- Takes the potential of a pH probe's inner gel up to the connector's centre pin.
- All heights from the probe's tip, all on one axis.
- Glass bulb at the bottom: 6.6 mm inside, round floor at 0.3 mm. It is thin and must not be touched.
- Glass tube above it: 4.2 mm bore, up to 135 mm. The gel reaches 41 mm; at least 30 mm of that depth should be used.
- A soft seal grips the lead on the axis from 129 to 135 mm.
- Hollow pin: mouth at 139 mm, 1 mm bore, 0.5 mm eye ending at 149 mm, where the lead is soldered.
- No outside load; temperature runs from -10 to 100 °C.
- It is lowered in from the top. 6,000 a year.

A straight wire could wander in the tube and touch the bulb. This one is an open coil that centres itself: 3.6 mm mean diameter in 0.3 mm wire, so 3.9 mm in the 4.2 mm bore.

The coil starts at 1.5 mm, where it clears the bulb by almost 0.4 mm, and runs 26 turns at 4.4 mm pitch to 115.9 mm. About 39 mm of its height stands in the gel. That is nine turns, with nearly three times the surface of a straight wire. The open turns also take up the difference in expansion between silver and glass.

At the top the wire hooks in to the axis and bends up, with a 0.5 mm radius, into a straight lead that ends level with the pin's tip.

It is fine silver, bent bright on a wire former. The wet end is chlorided afterwards, so bending can't crack the chloride.

CAD program (CadQuery, mm):

```python
"""Measuring wire. An open coil that centres itself in the stem, and a straight lead up the axis into the pin."""

import math
import cadquery as cq

SHAFT_L = 120
WIRE_D, COIL_D, COIL_PITCH, COIL_TURNS, COIL_Z = 0.3, 3.6, 4.4, 26, 1.5
WIRE_BEND = 0.5
HEAD_L = 22.5
SPIGOT_L = 6
RIM_L = 1
PIN_SUNK = 0.5
COIL_TOP = COIL_Z + COIL_TURNS * COIL_PITCH
HOOK_ANGLE = 90 + math.degrees(math.asin(WIRE_BEND / (COIL_D / 2 - WIRE_BEND)))  # the coil's end turns in until it points at the axis
HOOK_L = math.sqrt(COIL_D**2 / 4 - COIL_D * WIRE_BEND) - WIRE_BEND
HEAD_Z = SHAFT_L + HEAD_L
RIM_TOP = SPIGOT_L + RIM_L
PIN_TOP = RIM_TOP - PIN_SUNK


def coil_turn():
    """The centre line of the coil's lowest turn, which starts at -x."""
    helix = cq.Wire.makeHelix(COIL_PITCH, COIL_PITCH, COIL_D / 2).Edges()[0]
    return helix.moved(cq.Location((0, 0, COIL_Z), (0, 0, 1), 180))


def wire_along(edges):
    start = cq.Plane(origin=edges[0].startPoint(), normal=edges[0].tangentAt(0))
    path = cq.Wire.assembleEdges(edges)
    return cq.Workplane(start).circle(WIRE_D / 2).sweep(path, transition="transformed")


# After coiling, the end that stands in the buffer is chlorided in a bath; that skin of AgCl is left off
turn, corner = coil_turn(), cq.Vector(0, 0, COIL_TOP)
inward = cq.Vector(math.sin(math.radians(HOOK_ANGLE)), -math.cos(math.radians(HOOK_ANGLE)), 0)
leg_start = corner - inward * (HOOK_L + WIRE_BEND)
leg_end = corner - inward * WIRE_BEND
bend_end = cq.Vector(0, 0, COIL_TOP + WIRE_BEND)

coil = [turn.moved(cq.Location((0, 0, k * COIL_PITCH))) for k in range(COIL_TURNS)]
hook = cq.Edge.makeSpline([cq.Vector(-COIL_D / 2, 0, COIL_TOP), leg_start], tangents=[turn.tangentAt(1), inward])
leg = cq.Edge.makeLine(leg_start, leg_end)
bend = cq.Edge.makeTangentArc(leg_end, inward, bend_end)
lead = cq.Edge.makeLine(bend_end, cq.Vector(0, 0, HEAD_Z + PIN_TOP))

result = wire_along(coil + [hook, leg, bend, lead])
```
